We need the base frame of a 445 g self-driving toy car, 200,000 a year, for indoor use. Datum in mm: centre plane x = 0, rear axle y = 0, floor z = 0, forward is -y.

- A 3 mm rear axle turns at z 20.5; its wheels' bores start at x ±38.4.
- A turret 37.2 across swivels at y -94, with its underside at z 3.2.
- Three AA cells (14.5 x 50.5) lie between turret and axle and come out downward; one put in backwards must make no contact.
- The gearbox's four lugs have their undersides at z 29, at (±21.6, -84) and (±21.6, -62).
- Bosses of the upper shells end at (±24, 20, 74), (±36.5, -57, 52) and (±22.5, -75, 69).
- Speaker (27 mm) at (0, 13) and slide switch at (-34.4, -43.5) face down; board screws at (±21.5, -16, 31).
- A door, from z 7.4 to 8.8, shuts the cells in. Two tabs hold it at x -29.1 (y -16.1 and -40.7), and a captive M2.5 screw at (32.5, -28.4) goes up into a nut in this part.
- A 4.1 mm boss of the upper shells comes down through the floor at (0, -119).

A leaning child puts 110 N over the rear axle. The rear bumper belongs to this part.

Everything hangs on this part, so I make it one ABS moulding; a frame built up from pieces would add joints between axle, turret and gearbox.

The floor is 1.5 mm thick. The cell bay hangs through it and opens downward, with its ceiling at z 24, just above the cells. Ribs at its ends keep the flat end of a reversed cell off the contact.

Six of the shells' bosses end high up, so hollow towers rise to them from below. Each has a 1.4 mm closed end, and an 8 mm screw does where a long one would be needed.

The axle runs in bosses from x 30.4 to 38.1. They end 0.3 mm short of the wheels' bores, which keeps the axle's overhang small.

A skirt surrounds the turret with about 0.8 mm to spare, too little for a finger. Gussets tie it to the floor and ribs run from it to the bay. The bumper is hollow and open below, so it needs no slide.

The part in build123d (millimetres):

```python
"""Chassis."""

import math
from build123d import *

WALL = 1.4
DRAFT = 1
CORE_DRAFT = 0.6
CORNER = 0.6  # radius between walls
PILOT = 1.84
CLEAR = 2.6
BOSS = 5
AXLE_RUN = 3.2
WHEEL_R = 20.5
WHEEL_X = 34
REAR_AXLE = (0, WHEEL_R)
FLOOR = 19.6
FLOOR_TOP = 21.1
BUMPER_TOP = 33.6
BODY_SCREWS, BODY_SEATS = [(24, 20), (36.5, -57)], [74, 52]
SHIN_SCREW, NOSE_SCREW, SHIN_SEAT = (22.5, -75), (0, -119), 69
TURRET = (0, -94)
CASE_LUGS = [(21.6, -84), (21.6, -62)]
LUG_TOP = 31
LUG_HALF = 3.4
CELL_Y = [-13.6, -28.4, -43.2]
CELL_PLUS = (-1, 1, -1)
CELL_Z = 16.5
BAY_X, BAY_Y, BAY_Z = 27.6, (-51, -5.8), (8.8, 24)
DOOR_SCREW, DOOR_TABS = (32.5, -28.4), [(-18.8, -13.4), (-43.4, -38)]
CAPTIVE, NUT_FLATS, NUT_SEAT = (2.5, 6, 1.9, 2), 5, 11  # thread, length, neck and its length; M2.5 nut, ISO 4032
CONTACT_T = 0.25
CONTACT_BAND = 2.4
CONTACT_FOOT = 9.2
CONTACT_X = BAY_X - 0.09 - CONTACT_T
RIB_X, RIB_OFF = 26.3, 4.6  # ribs astride each paddle: the plus nub passes between them, the flat end of a reversed cell doesn't
BRIDGE_CONTACT, END_CONTACT = (12, (-7.4, 7.4), False), (RIB_OFF, (0,), True)  # half length, places of the paddles, solder tag
BOARD_AT = (0, -16, 31)
BOARD_SCREW = 21.5
SPEAKER, SPEAKER_D, SPEAKER_Z = (0, 13), 27, 23.5
SWITCH = (-34.4, -43.5)
SWITCH_BODY = (6.7, 12.7, 6.4)
SWITCH_KNOB = 3.9
SWITCH_TRAVEL = 2.2
CUT = Mode.SUBTRACT
SKETCH_PLANES = {"x": Plane.YZ, "y": Plane.XZ, "z": Plane.XY}


def plane(axis, at):
    """The sketch plane across an axis: (y, z) on x, (x, z) on y, (x, y) on z."""
    return SKETCH_PLANES[axis].offset(-at if axis == "y" else at)


def contour(corners):
    """A closed wire through corners (u, v), or (u, v, radius) where rounded."""
    runs = []
    for before, here, after in zip(corners[-1:] + corners[:-1], corners, corners[1:] + corners[:1]):
        p = Vector(*here[:2])
        if len(here) < 3 or not here[2]:
            runs.append([p])
            continue
        a, b = (Vector(*before[:2]) - p).normalized(), (Vector(*after[:2]) - p).normalized()
        half = math.acos(a.dot(b)) / 2
        leg, crown = here[2] / math.tan(half), here[2] / math.sin(half) - here[2]
        runs.append([p + a * leg, p + (a + b).normalized() * crown, p + b * leg])
    edges = []
    for run, following in zip(runs, runs[1:] + runs[:1]):
        if len(run) == 3:
            edges.append(Edge.make_three_point_arc(*run))
        if (run[-1] - following[0]).length > 1e-6:
            edges.append(Edge.make_line(run[-1], following[0]))
    return Wire(edges)


def rect(u0, u1, v0, v1, r=0):
    return [(u0, v0, r), (u1, v0, r), (u1, v1, r), (u0, v1, r)]


def whole(half):
    """An outline that is symmetric about u = 0, from its half."""
    return half + [(-p[0], *p[1:]) for p in reversed(half) if p[0]]


def polar(centre, radius, angle):
    return centre[0] + radius * math.cos(math.radians(angle)), centre[1] + radius * math.sin(math.radians(angle))


def bearing(a, b):
    return math.degrees(math.atan2(b[1] - a[1], b[0] - a[0]))


def strip(a, b, width, round_ends=True):
    """The outline of a bar from a to b."""
    way, r = bearing(a, b), width / 2
    if round_ends:
        return [(*polar(p, r * math.sqrt(2), way + turn), r) for p, turn in ((a, 135), (a, 225), (b, -45), (b, 45))]
    return [polar(p, r, way + turn) for p, turn in ((a, 90), (a, -90), (b, -90), (b, 90))]


def inset(corners, by):
    """The outline moved inward."""
    area = sum(a[0] * b[1] - b[0] * a[1] for a, b in zip(corners, corners[1:] + corners[:1]))
    hand, moved = math.copysign(1, area), []
    for before, here, after in zip(corners[-1:] + corners[:-1], corners, corners[1:] + corners[:1]):
        bend = (bearing(here, after) - bearing(before, here) + 180) % 360 - 180
        spot = polar(here, hand * by / math.cos(math.radians(bend / 2)), bearing(before, here) + bend / 2 + 90)
        moved.append((*spot, max(here[2] - by * math.copysign(1, bend * hand), 0.2)) if len(here) > 2 and here[2] else spot)
    return moved


def prism(axis, outline, start, end, taper=DRAFT):
    """An extrusion that has the outline at start and narrows by the taper toward end."""
    base = plane(axis, start)
    way = Vector(*(float(axis == name) for name in "xyz")) * math.copysign(1, end - start)
    solid = Solid.extrude(base * Face(outline if isinstance(outline, Wire) else contour(outline)), way * abs(end - start))
    if not taper:
        return solid
    return solid.draft([f for f in solid.faces() if abs(f.normal_at().dot(way)) < 0.5], Plane(base.origin, z_dir=way), taper)


def peg(axis, centre, d, start, end, taper=DRAFT):
    """A round extrusion, d across at start."""
    way = Vector(*(float(axis == name) for name in "xyz")) * math.copysign(1, end - start)
    base, length = Plane(plane(axis, start).from_local_coords(tuple(centre)), z_dir=way), abs(end - start)
    return Solid.make_cone(d / 2, d / 2 - length * math.tan(math.radians(taper)), length, base) if taper else Solid.make_cylinder(d / 2, length, base)


def both(*solids):
    """Features on the left side, with their mirror images on the right."""
    return [*solids, *(s.mirror(Plane.YZ) for s in solids)]


def pad(axis, outline, start, end, taper=DRAFT, mode=Mode.ADD, mirrored=False):
    solid = prism(axis, outline, start, end, taper)
    add(both(solid) if mirrored else solid, mode=mode)


def pocket(axis, outline, start, end, taper=DRAFT, mirrored=False):
    pad(axis, outline, start, end, taper, CUT, mirrored)


def boss(axis, centres, d, start, end, taper=DRAFT, mode=Mode.ADD):
    add([peg(axis, centre, d, start, end, taper) for centre in centres], mode=mode)


def bore(axis, centres, d, start, end, taper=0):
    boss(axis, centres, d, start, end, taper, CUT)


def pair(*centres):
    return [(side * c[0], *c[1:]) for c in centres for side in (1, -1)]


def line(path, width):
    """The outline of a bead or seam along a path."""
    sides = []
    for k, here in enumerate(path):
        into, out = bearing(path[max(k - 1, 0)], path[max(k, 1)]), bearing(path[min(k, len(path) - 2)], path[min(k + 1, len(path) - 1)])
        bend = (out - into + 180) % 360 - 180
        sides.append([(*polar(here, width / 2 / math.cos(math.radians(bend / 2)), into + bend / 2 + turn), *here[2:]) for turn in (90, -90)])
    return [s[0] for s in sides] + [s[1] for s in reversed(sides)]


def screw_boss(axis, centres, root, tip, depth, d=BOSS):
    """Bosses with pilot holes for tapping screws."""
    boss(axis, centres, d + 2 * abs(tip - root) * math.tan(math.radians(CORE_DRAFT)), root, tip, CORE_DRAFT)
    bore(axis, centres, PILOT, tip, tip + math.copysign(depth, root - tip), CORE_DRAFT)


def screw_well(axis, centres, mouth, seat, floor=WALL, hole=CLEAR):
    """Hollow towers whose closed end, at the seat, takes a screw's head or its thread."""
    way = math.copysign(1, seat - mouth)
    wide = BOSS + 0.2 + 2 * abs(seat - mouth) * math.tan(math.radians(CORE_DRAFT))
    boss(axis, centres, wide + 2.4, mouth, seat, CORE_DRAFT)
    bore(axis, centres, wide, mouth, seat - way * floor, CORE_DRAFT)
    bore(axis, centres, hole, seat, seat - way * floor, CORE_DRAFT * (floor > WALL))


def between_walls(edge, faces, share):
    """Whether the faces make a hollow corner at this share of the edge, and both run on for two walls' thickness."""
    spot, along = edge @ share, edge % share
    first, second = (face.normal_at(spot) for face in faces)
    return (55 < first.get_angle(second) < 130 and first.cross(second).dot(along) < 0
            and all(face.distance_to(spot + way * 2 * WALL) < 0.3 for face, way in zip(faces, (first.cross(along), along.cross(second)))))


def round_corners(piece, where=lambda x, y, z: True):
    """Fillets the hollow corners of walls, ribs and bosses; where picks them by their middles, alike on both sides."""
    meeting = {}
    for face in piece.faces():
        for edge in face.edges():
            meeting.setdefault(edge, []).append(face)
    fillet([edge for edge, faces in meeting.items() if len(faces) == 2 and edge.length > 2 and where(abs((edge @ 0.5).X), *tuple(edge @ 0.5)[1:])
            and any(between_walls(edge, faces, share) for share in ((0.5, 0) if edge.is_closed else (0.5,)))], CORNER)


def shifted(outline, u, v):
    return [(p[0] + u, p[1] + v, *p[2:]) for p in outline]


def contact_places():
    """End of the bay (+1 or -1) and middle y of the two bridges and the two terminals."""
    return [(1, sum(CELL_Y[:2]) / 2), (-1, sum(CELL_Y[1:]) / 2)], [(-1, CELL_Y[0]), (1, CELL_Y[2])]


def free_in_chassis(x, y, z):
    """Whether a corner lies clear of the towers beside the gearbox, the axle's bosses, the front walls and the nut, and of the ribs' ends at the bumper."""
    fits = [(SHIN_SCREW, 4.5), ((32, 0), 4), ((32, -95), 1.5), ((33, 22), 1), ((BODY_SCREWS[0][0], 29), 1), *([(DOOR_SCREW, 4.6)] if x > BAY_X + 2 else [])]
    return y < 30 and all(math.dist((x, y), centre) > r for centre, r in fits)


floor = whole([(0, -122.4), (2.8, -121.6), (4.5, -115.5), (11, -112.6), (13, -109.3), (25.4, -109.3), (28.4, -106), (28.4, -96.7), (41.1, -96.7), (41.1, -68),
               (44.1, -68), (44.1, -41), (33, -25), (33, 22.5), (44, 22.5), (44, 28.5), (0, 28.5)])
bumper = whole([(44.4, 22), (44.4, 38.5, 4), (0, 38.5)])
with BuildPart() as chassis:
    pad("z", floor, FLOOR, FLOOR_TOP, 0)
    # rear bumper, open below
    pad("z", bumper, FLOOR, BUMPER_TOP)
    pocket("z", whole([(33, 21), (33, 29.2), (0, 29.2)]), BUMPER_TOP + 0.1, FLOOR_TOP)
    pocket("z", whole([(0, 30.7), (34.5, 30.7), (34.5, 23.4), (43, 23.4), (43, 37.1, 2.6), (0, 37.1)]), FLOOR - 0.1, BUMPER_TOP - WALL)
    pocket("x", [(31, FLOOR), (39, 24.6), (39, 18), (31, 18)], -46, 46, 0)
    round_corners(chassis, lambda x, y, z: y > 23 and (x > 34 or y > 30))
    for x, low in ((0, 17), (-24, 18.6)):  # tow hitch and tail pipe
        pad("z", rect(x - 1.5, x + 1.5, 30, 37.8, 0.8), BUMPER_TOP - 1, low, CORE_DRAFT)
    # axle trough, turret skirt, and the upright walls at the front, beside the turret
    pad("z", rect(-33, 33, -4.4, 4.4), FLOOR, 16.6)
    pocket("z", rect(-30.4, 30.4, -3, 3), FLOOR_TOP + 0.1, 18)
    pad("z", rect(30.4, 33, -4.4, 4.4), FLOOR_TOP, 24.6, mirrored=True)
    pad("z", rect(31.3, 33, -24, 23), FLOOR_TOP, 31, mirrored=True)  # rails that carry the tail over the axle
    add(both(peg("x", REAR_AXLE, 6.4, 32.6, WHEEL_X + 4.1)))
    add(both(peg("x", REAR_AXLE, AXLE_RUN + 0.16, WHEEL_X + 4.2, 30, CORE_DRAFT)), mode=CUT)
    boss("z", [TURRET], 42, FLOOR + 0.1, 2.4)
    bore("z", [TURRET], 39.2, FLOOR_TOP + 0.1, 2, CORE_DRAFT)
    y = TURRET[1]  # gussets from the skirt to the floor's sides, and ribs to the cell bay
    add(both(prism("z", rect(20.3, 40, y - 0.8, y + 0.8), FLOOR + 0.1, 10, CORE_DRAFT) & prism("y", [(20, FLOOR + 1), (20, 11), (39.6, 18.4), (39.6, FLOOR + 1)], y - 2, y + 2, 0)))
    pad("z", rect(12, 13.6, y + 15.8, BAY_Y[0] - 0.8), FLOOR + 0.1, 13, CORE_DRAFT, mirrored=True)
    pad("z", rect(29, 34.7, -96.7, -95.1), FLOOR_TOP - 0.1, 38, CORE_DRAFT, mirrored=True)
    pad("z", rect(34, 41.1, -96.7, -95.1), FLOOR_TOP, 22.9, mirrored=True)
    bore("z", [NOSE_SCREW], 4.2, FLOOR - 1, FLOOR_TOP + 1)
    # bay for three AA cells, with slots for the contacts and the door's tabs
    bay = rect(-BAY_X, BAY_X, *BAY_Y)
    pad("z", inset(bay, -1.6), FLOOR, BAY_Z[0], CORE_DRAFT)
    pad("z", inset(bay, -1.6), FLOOR, BAY_Z[1] + WALL)
    hexagon = lambda flats: [polar(DOOR_SCREW, flats / math.sqrt(3), 30 + 60 * k) for k in range(6)]
    boss("z", [DOOR_SCREW], 8.8, FLOOR, BAY_Z[0], CORE_DRAFT)
    boss("z", [DOOR_SCREW], 8.8, FLOOR, FLOOR_TOP, 0)
    pocket("z", hexagon(NUT_FLATS + 0.4), FLOOR_TOP + 0.1, NUT_SEAT + 2)
    pocket("z", hexagon(NUT_FLATS - 0.04), NUT_SEAT + 2, NUT_SEAT, 0)
    bore("z", [DOOR_SCREW], 5.2, BAY_Z[0], NUT_SEAT - 1.3)
    bore("z", [DOOR_SCREW], CAPTIVE[0] + 0.8, BAY_Z[0], NUT_SEAT)
    pocket("z", inset(bay, -0.1), BAY_Z[0] - 0.1, BAY_Z[1], CORE_DRAFT)
    pad("z", rect(-BAY_X - 1.5, -BAY_X - 0.1, BAY_Y[0] + 5, BAY_Y[1] - 5), BAY_Z[0] + 0.1, 6, 0)
    for _, y in contact_places()[0]:
        pad("z", rect(-20, 20, y - 0.8, y + 0.8), BAY_Z[1] + 0.1, CELL_Z + 3)
    saddle = prism("z", rect(19.6, 21, BAY_Y[0] - 0.5, BAY_Y[1] + 0.5), BAY_Z[1] + 0.1, CELL_Z + 3).cut(*(peg("x", (y, CELL_Z), 14.6, 19, 22, 0) for y in CELL_Y))
    add(both(*saddle.solids()))
    for span in DOOR_TABS:
        pocket("x", rect(*span, 7.2, BAY_Z[0]), -BAY_X - 2, -BAY_X + 0.5, 0)
    bridges, terminals = contact_places()
    seats = [(*b, BRIDGE_CONTACT[0]) for b in bridges] + [(*t, END_CONTACT[0]) for t in terminals]
    for y, plus in zip(CELL_Y, CELL_PLUS):
        for edge in (y - RIB_OFF, y + RIB_OFF):
            pad("z", rect(RIB_X, BAY_X + 0.5, edge - 1.3, edge + 1.3), BAY_Z[1] + 0.1, CONTACT_FOOT, CORE_DRAFT, mirrored=True)
        for x, across, along in ((15, 2.5, 0.5), (15, 0.5, 2.5), (-15, 2.5, 0.5)):  # plus and minus signs
            pocket("z", shifted(rect(-across, across, -along, along), plus * x, y), BAY_Z[1] - 0.1, BAY_Z[1] + 0.4, 0)
    for end, y, half in seats:
        pocket("z", rect(*sorted((end * (CONTACT_X - 0.01), end * (CONTACT_X + CONTACT_T + 0.01))), y - half - 0.16, y + half + 0.16), 9, CONTACT_FOOT + CONTACT_BAND, 0)
    # ribs under the towers, then the seats of the upper shells, gearbox, board, speaker and switch
    (rear_x, _), (front_x, front_y), (lug_x, lug_y) = *BODY_SCREWS, CASE_LUGS[0]
    for start, end in (((rear_x, 3.6), (rear_x, 29.8)), ((lug_x, lug_y), (lug_x, BAY_Y[0] - 0.6)), ((lug_x, front_y), (front_x, front_y))):
        pad("z", strip(start, end, 1.3, False), FLOOR_TOP - 0.1, 27.6, mirrored=True)
    for centre, seat in zip(BODY_SCREWS + [SHIN_SCREW], BODY_SEATS + [SHIN_SEAT]):
        screw_well("z", pair(centre), FLOOR, seat)
    x, y = CASE_LUGS[1]  # cradles that locate the gearbox by its rear lugs
    pad("z", line([(x - 2, y - LUG_HALF - 0.7), (x + 3.3, y - LUG_HALF - 0.7), (x + 3.3, y + LUG_HALF + 0.7), (x - 2, y + LUG_HALF + 0.7)], 1.4), FLOOR_TOP - 0.1, LUG_TOP, CORE_DRAFT, mirrored=True)
    screw_boss("z", pair(*CASE_LUGS), FLOOR_TOP - 0.1, LUG_TOP - 2, 7.6, 4.6)
    screw_boss("z", pair((BOARD_SCREW, BOARD_AT[1])), BAY_Z[1] + 1, BOARD_AT[2], 5.8, 4.6)
    round_corners(chassis, free_in_chassis)
    for end, y in terminals:
        pocket("z", rect(*sorted((end * (CONTACT_X - 0.7), end * (CONTACT_X + CONTACT_T + 0.02))), y - 1.3, y + 1.3), BAY_Z[1] - 1, BAY_Z[1] + 2, 0)
    for angle in (0, 90, 180):
        pad("z", strip(polar(SPEAKER, 11, angle), polar(SPEAKER, 15, angle), 2.2, False), FLOOR_TOP - 0.1, SPEAKER_Z)
        pad("z", strip(polar(SPEAKER, SPEAKER_D / 2 + 0.1, angle), polar(SPEAKER, 14.9, angle), 2, False), SPEAKER_Z, SPEAKER_Z + 2.5)
    bore("z", [SPEAKER, *(polar(SPEAKER, 6, 45 * k) for k in range(8))], 2.2, FLOOR - 1, FLOOR_TOP + 1)
    seat, slot = (shifted(rect(-x / 2, x / 2, -y / 2, y / 2), *SWITCH) for x, y in (SWITCH_BODY[:2], (SWITCH_KNOB, SWITCH_KNOB + SWITCH_TRAVEL)))
    pad("z", inset(seat, -1.3), FLOOR_TOP - 0.1, FLOOR_TOP + 2.8, 0)
    pocket("z", inset(seat, -0.1), FLOOR_TOP + 3, FLOOR_TOP, 0)
    pocket("z", inset(slot, -0.5), FLOOR - 1, FLOOR_TOP + 1, 0)

result = chassis.part
```
